The front half of a standing toy robot's torso, from hips to breast. It is the face the child sees, and houses a latch. Standing positions in mm: x middle, y rearward from the rear axle, z above the road.

- Torso back meets it at y −31.6 up to z 42.6, and at y −35.6 from z 46.6. The back has screw wells at (±8, z 62), seat y −30.4, recess 4.5, for 2.2 × 8 screws.
- Latch: 8.4 wide, y −38.6 to −35.2, bottom end at z 51.4, sliding 3 down. It pulls forward with 1.5 N.
- Latch spring: 3 diameter, 8 long, pushing the latch up; its lower end is at z 64.8.
- A catch, 4.4 wide, enters from the front between z 54 and 59.5.
- Hip spring: 4.6 diameter, 15.5 long, centred on the axis y −28.5, z 28.5. It must lie in place before its pin arrives.
- Side walls at x ±14.5 below z 34.
- When folded, the arms' links lie beside the breast, beyond x ±15 at z 78, ±17.4 at z 68 and ±17 below that; above z 73 they reach forward to about y −36.
- Nothing ahead of y −46, which would near the road when folded.
- 300,000 a year.

Relief on the outside and a straight channel inside both draw front to back, so one ABS moulding does it, parted at the seam.

The latch runs in a channel 8.8 wide, with 0.1 in front of it. The channel floor takes its 1.5 N pull. A small rib in the channel has its top at z 64.8 and carries the spring. The catch comes in through a window 5.4 wide, from z 53.1 to 60.

Ribs and hip pods stand out to about y −42 and −41. Solid, they would be several times as thick as the walls and would sink. The larger ones are therefore cored from behind to about 1.5 mm.

Two 4.4 bosses reach back into the wells for the screws. At the hips two forks with 2.6 radius seats hold the spring on its axis, with 0.3 round the coil, so the pin can be pushed through later.

The body is 28.4 wide, which clears the side walls by 0.3. Thigh, knee and groin plates are for looks.

The model, in build123d:

```python
"""Torso front."""

import math
from build123d import *

DRAFT = 1
GAP = 0.3  # between panels that move
PLAY = 0.2  # in a running fit
SCREW_L = 8
PILOT_D = 1.7
BOSS_D = 4.4
HIP = (-28.5, 28.5)
SEAT_L = 1.4
POST_W = 4.4
TORSO_HALF_W = 14.2
TORSO_TOP = 78
TORSO_SEAM = [(-31.6, 20), (-31.6, 42.6), (-35.6, 46.6), (-35.6, 90)]
TORSO_PROFILE = [(-31, 24.8), (-32.2, 24.8), (-33, 26), (-33, 41.8), (-38.8, 46.6), (-39.8, 48.4), (-39.8, TORSO_TOP - 0.1), (-35.6, TORSO_TOP), (-31, TORSO_TOP)]
TORSO_SECTION = [(TORSO_HALF_W, -30), (TORSO_HALF_W - 0.15, -37.2), (10, -39), (4, -39.8)]
RIBS = [
    [(4, 70.9), (14.2, 71.6), (19.6, 74.9), (19.2, 76.5), (17.6, 77.7), (4.6, 77.7), (5.4, 74.2)],
    [(4, 64.8), (12.2, 65.2), (17, 68), (16.6, 69.6), (15.1, 70.6), (3.8, 70), (5.2, 67.6)],
    [(4, 58.4), (10.6, 59), (15.8, 61.9), (15.3, 63.5), (13.8, 64.3), (3.9, 63.9), (5.2, 61.4)],
]
RIB_CROWN, RIB_SWEEP, RIB_BEVEL = -43.2, 0.25, 1  # y in the middle, its fall to the side, and the bevel
RIB_RELIEF = 0.5  # behind the ribs, for the folded links
ARMOUR_WALL, BREAST_CORE_Y = 1.5, -37.3
BREAST_CORE = [(5.8, 49), (9.5, 49), (12.2, 51), (12.2, 76.6), (5.8, 76.6)]
RIB_CORES = [[(6.1, 72.4), (13.8, 72.9), (17.4, 75.1), (16.6, 76.2), (6.1, 76.2)], [(6.1, 66.1), (11.8, 66.4), (14.8, 68.2), (14.2, 69.2), (6.1, 68.9)]]
POD_CORE = [(6.1, 48.8), (9.3, 47.2), (15.3, 51.1), (15.2, 54.7), (13.3, 55.7), (6.1, 52.9)]
RIB_STUDS = [(10, 75.2), (9.2, 67.7), (8.8, 61.5)]
HIP_POD = [(4.6, 48), (9.4, 45.6), (16.8, 50.4), (16.6, 55.6), (13.4, 57.2), (3.7, 53.4)]
POD_CROWN, POD_SWEEP = -42.2, 0.22
POD_SLOT = [(6.3, 49.7, 0.6), (12.2, 52.4, 0.6), (11.4, 54.4, 0.6), (5.5, 51.8, 0.6)]
BUCKLE = [(0, 49.2), (2.2, 50.4), (2.3, 52.6)]
CHEVRON = [(0, 43.8), (4.2, 47), (3.3, 49.4), (0, 47.9)]
STERNUM = [(2.8, 60.2), (4.2, 61.5), (2.7, 64.3), (4.2, 67.6), (2.7, 70.4), (4.4, 74.2), (3.4, 77.4)]
THIGH = [(4.6, 39.6), (10.6, 40.4), (13.9, 39), (13.9, 45), (4.6, 45)]
KNEE = [(6.2, 33), (13.5, 33), (13.7, 37.6), (10.6, 39.4), (5.9, 38.4)]
KNEE_BARS = [(29.4, 32), (26.4, 28.4)]
LEG_GAP, KNEE_TAB = [(3.4, 34.4), (3.6, 41)], [(2.8, 27), (3.6, 32.6)]
LEG_GAP_BAR, KNEE_NOTCH = (36, 37), [(1.8, 26), (1.8, 30.6)]
GROIN = [(3.2, 41.8), (4.4, 46.4)]
STERNUM_LINES, LINE_W = (64.3, 70.4), 0.5
CHEVRON_CORE = [(0, 45.6), (2.5, 47.5), (2.5, 49)]
RELIEF = 0.7
SPRING_CRADLE_X = 3.2
SPRING_CRADLE_R = 2.6
TORSO_SCREW, TORSO_SCREW_Y = (8, 62), -30.4
LATCH_TRAVEL = 3
LATCH_W = 8.4
LATCH_Y, LATCH_Z = (-38.6, -35.2), 51.4
POST_WINDOW = (53.1, 60)
LATCH_SEAT_Z = 63.4


def spot(axis, u, v, w):
    """The point (u, v) of an outline, at w along the axis."""
    return Vector({"x": (w, u, v), "y": (u, w, v), "z": (u, v, w)}[axis])


def whole(half):
    """A symmetric outline from its half at +x."""
    return [*half, *[(-p[0], *p[1:]) for p in reversed(half) if p[0]]]


def oblong(u0, u1, v0, v1, radius=0):
    return [(u0, v0, radius), (u1, v0, radius), (u1, v1, radius), (u0, v1, radius)]


def inset(corners, by):
    """The outline drawn in all round."""
    points = [Vector(p[0], p[1]) for p in corners]
    way = math.copysign(1, sum(a.cross(b).Z for a, b in zip(points, points[1:] + points[:1])))
    out = []
    for k, (p, corner) in enumerate(zip(points, corners)):
        a, b = (p - points[k - 1]).normalized(), (points[(k + 1) % len(points)] - p).normalized()
        q = p + Vector(0, 0, way).cross(a + b) * by / (1 + a.dot(b))
        radius = corner[2] if len(corner) > 2 else 0
        out.append((q.X, q.Y, radius and max(radius - by * math.copysign(1, way * a.cross(b).Z), 0.1)))
    return out


def outline(axis, corners, at):
    """The sketch of an outline, with its corner radii. at: its place on the axis, or a function of u for a slanted sketch."""
    place = lambda p: spot(axis, p.X, p.Y, at(p.X) if callable(at) else at)
    points, bends = [Vector(p[0], p[1]) for p in corners], []
    for k, (p, corner) in enumerate(zip(points, corners)):
        a, b = points[k - 1] - p, points[(k + 1) % len(points)] - p
        if len(corner) < 3 or not corner[2]:
            bends.append([p])
            continue
        half = math.radians(a.get_angle(b)) / 2
        run = min(corner[2] / math.tan(half), 0.49 * a.length, 0.49 * b.length)
        a, b = a.normalized(), b.normalized()
        bends.append([p + a * run, p + (a + b).normalized() * run * (1 - math.sin(half)) / math.cos(half), p + b * run])
    edges = []
    for bend, following in zip(bends, bends[1:] + bends[:1]):
        if len(bend) > 1:
            edges.append(Edge.make_three_point_arc(*map(place, bend)))
        edges.append(Edge.make_line(place(bend[-1]), place(following[0])))
    return Wire(edges)


def prism(axis, corners, start, end, draft=0):
    """An outline extruded from start to end; with draft it narrows toward the end."""
    if not draft:
        return Solid.extrude(Face(outline(axis, corners, start)), spot(axis, 0, 0, end - start))
    narrow = inset(corners, abs(end - start) * math.tan(math.radians(draft)))
    return Solid.make_loft([outline(axis, corners, start), outline(axis, narrow, end)], ruled=True)


def rod(axis, centre, d, start, end, draft=0):
    """A round boss or hole, d across at its start; with draft it narrows toward the end."""
    plane, length = Plane(spot(axis, *centre, start), z_dir=spot(axis, 0, 0, end - start)), abs(end - start)
    if draft:
        return Solid.make_cone(d / 2, d / 2 - length * math.tan(math.radians(draft)), length, plane)
    return Solid.make_cylinder(d / 2, length, plane)


def slab(x0, x1, y0, y1, z0, z1):
    return prism("z", oblong(x0, x1, y0, y1), z0, z1)


def armour(corners, base, crown, sweep, bevel=0.7):
    """A bevelled plate that stands forward from y = base to a face that falls away to the side."""
    face = lambda x: crown + sweep * x
    return Solid.make_loft([outline("y", corners, base), outline("y", inset(corners, 0.12), lambda x: face(x) + 1.4 * bevel), outline("y", inset(corners, bevel), face)], ruled=True)


def armour_core(corners, crown, sweep, grow):
    """The hollow behind such a plate; grow widens it all round."""
    floor = lambda x: crown + sweep * x + ARMOUR_WALL - grow
    return Solid.make_loft([outline("y", inset(corners, -grow), TORSO_SEAM[-1][0] + 1), outline("y", inset(corners, 0.15 - grow), floor)], ruled=True)


def pair(*shapes):
    """The shapes and their mirror images on the other side."""
    return [*shapes, *(s.mirror(Plane.YZ) for s in shapes)]


def take(*shapes):
    add(shapes, mode=Mode.SUBTRACT)


def behind(line):
    """All that lies behind a side profile given from the bottom up."""
    return prism("x", [*line, (0, line[-1][1]), (0, line[0][1])], -40, 40)


def pilot(axis, centre, start, end):
    """The cored hole in which a screw forms its thread."""
    return rod(axis, centre, PILOT_D + 0.04, start, end, 0.6)


def latch_channel():
    """The room behind the breastplate, in which the latch slides."""
    half = LATCH_W / 2 + PLAY
    return prism("y", oblong(-half, half, LATCH_Z - LATCH_TRAVEL, TORSO_TOP + 2), LATCH_Y[0] - PLAY / 2, -34, -DRAFT)


def breast_cores(grow=0):
    plates = [*(armour_core(core, RIB_CROWN, RIB_SWEEP, grow) for core in RIB_CORES), armour_core(POD_CORE, POD_CROWN + RELIEF / 2, POD_SWEEP, grow)]
    return [*pair(prism("y", BREAST_CORE, -35, BREAST_CORE_Y, 5), *plates), prism("y", inset(whole(CHEVRON_CORE), -grow), -33, LATCH_Y[0] + GAP - grow, 2)]


seam = TORSO_SEAM[-1][0]
with BuildPart() as front:
    add(prism("x", TORSO_PROFILE, -20, 20) & prism("z", whole(TORSO_SECTION), 20, 80))
    # Ribs, hip pods, buckle and breastbone
    add(pair(*[armour(rib, seam - RIB_RELIEF, RIB_CROWN, RIB_SWEEP, RIB_BEVEL) for rib in RIBS]))
    take(*pair(*[rod("y", stud, 1.8, RIB_CROWN + RIB_SWEEP * stud[0] + 0.45, -45) - rod("y", stud, 0.9, -36, -46) for stud in RIB_STUDS]))
    add(pair(armour(HIP_POD, seam, POD_CROWN, POD_SWEEP)))
    take(*pair(Solid.extrude(Face(outline("y", POD_SLOT, lambda x: POD_CROWN + POD_SWEEP * x + RELIEF)), (0, -3, 0))))
    add(armour(whole(BUCKLE), -38, -41, 0, 0.4))
    add(armour(whole(CHEVRON), -33.5, -40.5, 0, 0.4))
    add(armour(whole(STERNUM), -39, -40.7, 0, 0.5))
    take(*[slab(-3, 3, -42, -40.4, z - LINE_W / 2, z + LINE_W / 2) for z in STERNUM_LINES])
    # Groin, thighs, knees and the bars below them
    add(prism("y", whole(GROIN), -32, -40, DRAFT) & prism("x", [(y - RELIEF, z) for y, z in TORSO_PROFILE], -10, 10))
    add(pair(armour(KNEE, -32, -33 - RELIEF, 0, 0.4), armour(THIGH, -32, -33.5, 0, 0.3)))
    add(pair(*[armour(oblong(6.4, 13.2, *bar), -32, -33.6, 0, 0.3) for bar in KNEE_BARS]))
    add(armour(whole(KNEE_TAB), -32, -33.5, 0, 0.3) - prism("y", whole(KNEE_NOTCH), -31, -35))
    take(behind(TORSO_SEAM), prism("y", whole(LEG_GAP), -30, -36) - slab(-5, 5, -32.7, -29, *LEG_GAP_BAR))
    # Inside: latch channel, cores, spring seat, the window for the catch, and two screw bosses
    take(latch_channel(), *breast_cores())
    add(prism("y", oblong(-1.3, 1.3, LATCH_SEAT_Z, LATCH_SEAT_Z + SEAT_L), LATCH_Y[0] - 0.5, LATCH_Y[1] - 0.1))
    take(slab(-POST_W / 2 - 0.5, POST_W / 2 + 0.5, -42, -37, *POST_WINDOW))
    add(pair(rod("y", TORSO_SCREW, BOSS_D, TORSO_SCREW_Y, -38, -0.6)))
    take(*pair(pilot("y", TORSO_SCREW, TORSO_SCREW_Y, TORSO_SCREW_Y - SCREW_L - 1)))
    # Two forks that cradle the hip spring
    (y, z), r, low = HIP, SPRING_CRADLE_R, TORSO_PROFILE[0][1]
    fork = prism("y", oblong(SPRING_CRADLE_X - 0.6, SPRING_CRADLE_X + 0.6, low, 2 * z - low), TORSO_SEAM[0][0], y + r / 2, 0.6)
    add(pair(fork - rod("x", HIP, 2 * r, 0, 10) - slab(0, 10, y, 0, z - r, z + r)))

result = front.part
```
